A drone's satellite receiver stands on a thin mast that folds forward for transport. The foot bolts the mast to the lid and holds its hinge.

Heights count from the lid, on the mast's axis. The lid has four M2.5 holes on an 18 mm square; another lid that we plan has 25 mm, and the foot should fit both. The mast's lower end is a 7 mm round piece on a 2 mm cross pin, 12.5 mm up. It reaches 3.3 mm below the pin, where its edge is rounded to a 3 mm radius, and must swing from upright to level, towards the front only.

A screwed collar slides down round the hinge to lock it. Its skirt is 12.5 mm inside, 15 mm outside and 16 mm deep, and it needs a flat seat no higher than 3 mm.

Someone may push the receiver sideways with 5 N, 111 mm above the lid. 300 a year, used outdoors.

The push gives 5 N x 111 mm = 0.56 N m at the lid, or about 15 N on each screw of the 18 mm square. That is little, so the shape follows the hinge. I mill it from 6061-T6 and anodise it. Base and boss are one piece, since a joint there would let the mast wobble.

The base is 2.5 mm thick, a cross with 7 mm arms that reach 21 mm. Each arm carries both holes, for 18 and 25 mm. A 19 mm disc in the middle gives the collar its seat.

The boss is 12.4 mm across, an easy fit in the collar's skirt, and 17.5 mm high, so the skirt guides over 15 mm. A slot 7.1 mm wide is open to the top and the front and closed behind, so the mast swings one way only. Its floor is 3.75 mm below the pin's axis, and its closed end is as far behind it. The mast's rounded end needs √(0.5² + 0.3²) + 3 = 3.58 mm round the pin, so at 3.55 mm, half the slot's width, it would catch by 0.03 mm as it swings. At 3.75 mm it has 0.17 mm to spare below and straight behind. The pin is pressed into both side walls.

The model, in build123d:

```python
"""Mast foot."""

import math
from build123d import *

CLEAR = {1.6: 1.8, 2: 2.2, 2.5: 2.7, 3: 3.2}
FOOT_T = 2.5
FOOT_REACH = 21
FOOT_PITCH = 18
FOOT_SPARE = 25
BOSS_D = 12.5
BOSS_H = 17.5
MAST_PIVOT = 12.5
PIN_D = 2
SWIVEL_D = 7


def outline(*corners):
    """A polygon; a corner's third number is its radius."""
    points, ends, edges = [Vector(c[0], c[1]) for c in corners], [], []
    for corner, before, p, after in zip(corners, points[-1:] + points, points, points[1:] + points[:1]):
        back, on, r = (before - p).normalized(), (after - p).normalized(), corner[2] if len(corner) > 2 else 0
        half = math.radians(back.get_angle(on)) / 2
        ends.append((p + back * (r / math.tan(half)), p + on * (r / math.tan(half))))
        if r:
            edges.append(Edge.make_three_point_arc(ends[-1][0], p + (back + on).normalized() * (r / math.sin(half) - r), ends[-1][1]))
    edges += [Edge.make_line(a[1], b[0]) for a, b in zip(ends, ends[1:] + ends[:1])]
    face = Face(Wire(edges))
    return face if face.normal_at().Z > 0 else -face


def spun(*corners):
    """A half section, in radius and height, ready to revolve about Z."""
    return Plane.XZ * outline(*corners)


r = BOSS_D / 2 - 0.04
with BuildPart() as foot:
    with BuildSketch() as plan:
        SlotOverall(2 * FOOT_REACH, 7, rotation=45)
        SlotOverall(2 * FOOT_REACH, 7, rotation=-45)
        Circle(9.5)
        fillet(plan.vertices().filter_by(lambda v: abs(math.hypot(v.X, v.Y) - 9.5) < 0.01 and min(abs(v.X), abs(v.Y)) > 1), 2.5)
        for pitch in (FOOT_PITCH, FOOT_SPARE):
            with GridLocations(pitch, pitch, 2, 2):
                Circle(CLEAR[2.5] / 2, mode=Mode.SUBTRACT)
    extrude(amount=FOOT_T)
    revolve(spun((0, 0), (r, 0), (r, BOSS_H - 0.5), (r - 0.5, BOSS_H), (0, BOSS_H)), Axis.Z)
    with BuildSketch(Plane.XY.offset(MAST_PIVOT - SWIVEL_D / 2 - 0.25)):  # the mast folds forward out of this slot
        with Locations((0, -4.8)):  # floor and closed end are 3.75 from the pin's axis: the mast's end sweeps 3.58
            SlotCenterToCenter(10, SWIVEL_D + 0.1, rotation=90)
    extrude(amount=10, mode=Mode.SUBTRACT)
    with Locations((0, 0, MAST_PIVOT)):
        Cylinder(PIN_D / 2 - 0.01, BOSS_D, rotation=(0, 90, 0), mode=Mode.SUBTRACT)

result = foot.part
```
